Design the housing of a 40 mm axial fan, 100,000 a year. Zero is the outlet face, on the axis; the inlet is at 28.

- Outside: 40 mm square, holes on a 32 mm square. On the +x side, M3 screws pass right through, clamping with 50 N or more each. On the -x side, 3 mm thread-forming screws enter 9 mm from the inlet.
- Rotor: tip radius 18.4, five blades from 9.6 to 25.3, hub radius 12.5 from 9.0 up.
- Bearing tube: brass, 8.5 outside, from 2.2 to 18. It carries the stator and must be held rigidly.
- Shaft end and a 4.5 mm clip: between 0.6 and 2.2, fitted from the outlet.
- Driver board: 23 mm across, underside at 5.5, with a 1.9 mm notch beside the tube toward -x to set its angle.
- Three 1.1 mm leads: from x = -9.3, 1.8 apart, out at -x. Their plug is already on.

Air reaches 60 °C. Flammability is V-0.

Duct, mounting and motor seat have to stay true to each other, so they are one moulding in glass-filled PBT, V-0, shot round the brass tube. The tube is gripped from 2.2 to 5.5.

The duct's radius is 18.9 near the outlet and 19.1 near the inlet, which is its draft. It opens toward both faces and leaves the tips 0.6 to 0.8 mm. Between 4 mm flanges the corners are hollowed to posts, formed by slides, to keep the walls even.

Four struts, 3 mm high, carry the seat, and with five blades only one passes a strut at a time. Three are 1.6 wide. The fourth is 5.8 wide and holds a channel for the leads. Because the plug is already on, the leads enter sideways through a 1.5 mm slit, then snap past a hook with a 1 mm gap.

A well in the seat gives access to the clip, and a small key fits the board's notch. The through holes narrow from 3.5 to 3.25; the other two are pilots of about 2.4.

CAD program (FreeCAD, mm):

```python
"""Fan frame."""

import FreeCAD as App
import Part
from FreeCAD import Vector

M3 = 3
FAN, FAN_T, FAN_CORNER, HOLE_PITCH = 40, 28, 2.5, 32
HOLE_D, HOLE_WAIST, PILOT_HOLE, LEAD_IN = 3.5, 3.25, 2.4, 1  # two holes pass M3 screws, two are pilots for the thread-forming screws
FLANGE_T, POST_W, POST_STEP, DUCT_R, FLARE_R, FLARE_L = 4, 6.2, 0.2, 20.5, 21.7, 2.5
BORE_R, BORE_DRAFT, MOUTH_R, MOUTH_FLATS = 18.9, 0.2, 19.8, 38.3
WALL, STRUT_H, STRUT_W, SEAT_R, WELL_R, BOSS_R = 1.2, 3, 1.6, 12, 6, 5.6
CHANNEL_W, CHANNEL_H, SLIT_W, HOOK_X, HOOK_L, HOOK_T, HOOK_GAP = 3.8, 2.2, 1.5, -14, 1.6, 0.8, 1
LEAD_X = -9.3
LEAD_PITCH = 1.8
TUBE_D = 8.5
TUBE_Z = (2.2, 18)
DRIVER_Z = 5.5
KEY_W, KEY_H = 1.6, 0.6  # the frame's key turns the board's lead holes to the window


def turned(*points):
    """A body of revolution about z, from its (radius, z) outline."""
    outline = [Vector(r, 0, z) for r, z in points]
    face = Part.Face(Part.makePolygon(outline + outline[:1]))
    return face.revolve(Vector(0, 0, 0), Vector(0, 0, 1), 360)


def block(length, width, height, x=0, z=0):
    """A box centred on (x, 0), standing on z."""
    return Part.makeBox(length, width, height, Vector(x - length / 2, -width / 2, z))


def rounded(size):
    """A square block as tall as the fan, with rounded corners."""
    body = block(size, size, FAN_T)
    corners = [e for e in body.Edges if abs(e.Vertexes[0].Z - e.Vertexes[1].Z) > FAN_T / 2]
    return body.makeFillet(FAN_CORNER, corners)


low, high, well_z = FLANGE_T, FAN_T - FLANGE_T, TUBE_Z[0]

# corner posts, a step below the flanges
diagonal = block(2 * FAN, POST_W, FAN_T).rotated(Vector(0, 0, 0), Vector(0, 0, 1), 45)
posts = diagonal.fuse(diagonal.rotated(Vector(0, 0, 0), Vector(0, 0, 1), 90)).common(rounded(FAN - 2 * POST_STEP))
pockets = turned(
    (DUCT_R, low + FLARE_L), (FLARE_R, low), (FAN, low - 0.4), (FAN, high + 0.4), (FLARE_R, high), (DUCT_R, high - FLARE_L)
).cut(posts)

duct = turned(
    (0, 0), (MOUTH_R, 0), (BORE_R, STRUT_H), (BORE_R + BORE_DRAFT, FAN_T - STRUT_H), (MOUTH_R, FAN_T), (0, FAN_T)
).common(block(MOUTH_FLATS, MOUTH_FLATS, FAN_T))

frame = rounded(FAN).cut(pockets).cut(duct)

through_hole = turned((0, 0), (HOLE_D / 2, 0), (HOLE_WAIST / 2, FAN_T / 2), (HOLE_D / 2, FAN_T), (0, FAN_T))
thread_hole = turned((0, 0), (HOLE_D / 2, 0), (PILOT_HOLE / 2 - 0.06, FAN_T / 2), (PILOT_HOLE / 2 + 0.06, FAN_T - LEAD_IN),
                     (M3 / 2 + 0.1, FAN_T), (0, FAN_T))
for y in (-HOLE_PITCH / 2, HOLE_PITCH / 2):
    frame = frame.cut(through_hole.translated(Vector(HOLE_PITCH / 2, y, 0)))
    frame = frame.cut(thread_hole.translated(Vector(-HOLE_PITCH / 2, y, 0)))

# motor seat, with a well for the clip
seat = turned((WELL_R, 0), (SEAT_R, 0), (SEAT_R, STRUT_H), (SEAT_R - WALL, STRUT_H), (SEAT_R - WALL, WALL), (WELL_R + WALL, WALL),
              (WELL_R + WALL, well_z + WALL), (BOSS_R, well_z + WALL), (BOSS_R, DRIVER_Z), (TUBE_D / 2, DRIVER_Z),
              (TUBE_D / 2, well_z), (WELL_R, well_z))
struts = (
    block(FAN - 1, STRUT_W, STRUT_H)
    .fuse(block(STRUT_W, FAN - 1, STRUT_H))
    .fuse(block((FAN - 1) / 2, CHANNEL_W + 2, STRUT_H, x=-(FAN - 1) / 4))
    .cut(Part.makeCylinder(SEAT_R - WALL / 2, STRUT_H))
)
frame = frame.fuse(seat).fuse(struts).removeSplitter()

# channel for the leads, in the wide strut
channel = block(BORE_R + LEAD_X - 0.5, CHANNEL_W, CHANNEL_H, x=(LEAD_X - BORE_R + 0.5) / 2).fuse(
    block(2.4, 2 * LEAD_PITCH + 1.4, CHANNEL_H, x=LEAD_X)
)
frame = frame.cut(channel)

# the soldered harness slips into its window sideways
slit = Part.makeBox(SLIT_W, SEAT_R - 3, STRUT_H, Vector(LEAD_X - SLIT_W / 2, 0, 0))
frame = frame.cut(slit)

# and is pressed past a hook into the channel
hook_corner = Vector(HOOK_X - HOOK_L / 2, -CHANNEL_W / 2, 0)
frame = frame.cut(Part.makeBox(HOOK_L, CHANNEL_W, STRUT_H, hook_corner))
frame = frame.fuse(Part.makeBox(HOOK_L, CHANNEL_W - HOOK_GAP, HOOK_T, hook_corner))

key = block(BOSS_R - 0.3, KEY_W, KEY_H, x=-(BOSS_R - 0.3) / 2, z=DRIVER_Z).cut(
    Part.makeCylinder(TUBE_D / 2, KEY_H, Vector(0, 0, DRIVER_Z))
)

result = frame.fuse(key).removeSplitter()
Part.show(result)
```
